Background: a bolted construction toy uses short posts to hold plates and boards apart. Ten go into each figure, which makes 200,000 a year.

What the post must do:
- Hold two faces 7 mm apart.
- At one end, take an M3 screw that enters by 4 mm.
- At the other end, pass through a 2 mm plate and hold a 2.4 mm M3 nut, or screw into the next post, which has 7 mm of thread, and seat flat on it.
- Bear on plates with 3.2 mm holes. Some holes are only 5 mm apart, and the neighbouring hole must stay uncovered.
- Stand tightening to 0.4 N m, a clamp force of about 670 N.
- Let a pupil hold it with a small spanner.
- Survive indoor handling without rust.

A hexagon 5 mm across flats reaches 2.9 mm from the axis at its corners. The next hole's edge is 3.4 mm away, so that hole stays open. It takes a 5 mm spanner. A slimmer hexagon of 4.6 mm would fit no metric spanner: a 4.5 mm one does not go on, and a 5 mm one turns about 10 degrees before it catches, then bears on the corners alone and wears them round.
The corners are chamfered at the tapped end. Two of the posts stand on lugs of the battery case, where a 0.7 mm fillet starts 2.5 mm from the axis; a square corner turned toward it would ride up by 0.1 mm and tilt the post. The chamfer lifts the corners by 0.2 mm.

The stud is 5 mm long: 2 mm of plate and 2.4 mm of nut leave 0.6 mm showing. Its first 0.7 mm is relieved to 2.4 mm diameter, so the thread ends short of the shoulder and the next post seats flat. That neck is the weakest section, at 670 / 4.5 = 148 MPa under the clamp force, which low-carbon heading steel carries.

The short body limits the tapped end. Thread runs 4.8 mm deep, enough for the 4 mm of screw. The drill goes 0.8 mm further plus its point and stops about 0.6 mm short of the stud's shoulder.

At 200,000 a year the blank is cold headed with a plain stud. The neck is then turned, since a heading die cannot form it behind the wider stud, and the stud's thread is rolled. The other end is drilled and tapped, and the post is zinc plated.

The part in CadQuery (millimetres):

```python
"""Standoff 7."""

import math

import cadquery as cq

LEAD_IN = 0.3
M3 = 3
M3_CORE = 2.5
STANDOFF_AF, STUD = 5, 5  # for a 5 mm spanner
RELIEF_D, RELIEF_L = 2.4, 0.7
SHORT, ARM_POST, MEDIUM, LONG = 7, 15, 20, 35
THREAD_DEEP = {SHORT: 4.8, ARM_POST: 7, MEDIUM: 7, LONG: 7}
DRILL_PAST = 0.8


def half_section(points):
    """A closed outline of (radius, z) points, to be revolved about z."""
    return cq.Workplane("XZ").polyline(points).close()


length = SHORT

thread, drilled = THREAD_DEEP[length], THREAD_DEEP[length] + DRILL_PAST
bore = half_section(
    [(0, 0), (M3 / 2, 0), (M3 / 2, thread), (M3_CORE / 2, thread), (M3_CORE / 2, drilled), (0, drilled + 0.3 * M3_CORE)]
).revolve(360, (0, 0, 0), (0, 1, 0))
# Chamfers the corners at the tapped end, clear of the fillet beside a lug
blank = half_section(
    [(0, 0), (STANDOFF_AF / 2, 0), (STANDOFF_AF / 2 + 2 * LEAD_IN, LEAD_IN), (STANDOFF_AF / 2 + 2 * LEAD_IN, length), (0, length)]
).revolve(360, (0, 0, 0), (0, 1, 0))

post = (
    cq.Workplane("XY")
    .polygon(6, STANDOFF_AF / math.cos(math.pi / 6))
    .extrude(length)
    .intersect(blank)
    .faces(">Z")
    .workplane()
    .circle(RELIEF_D / 2)
    .extrude(RELIEF_L)
    .faces(">Z")
    .workplane()
    .circle(M3 / 2)
    .extrude(STUD - RELIEF_L)
    .faces(">Z")
    .edges()
    .chamfer(LEAD_IN)
    .cut(bore)
)

result = post
```
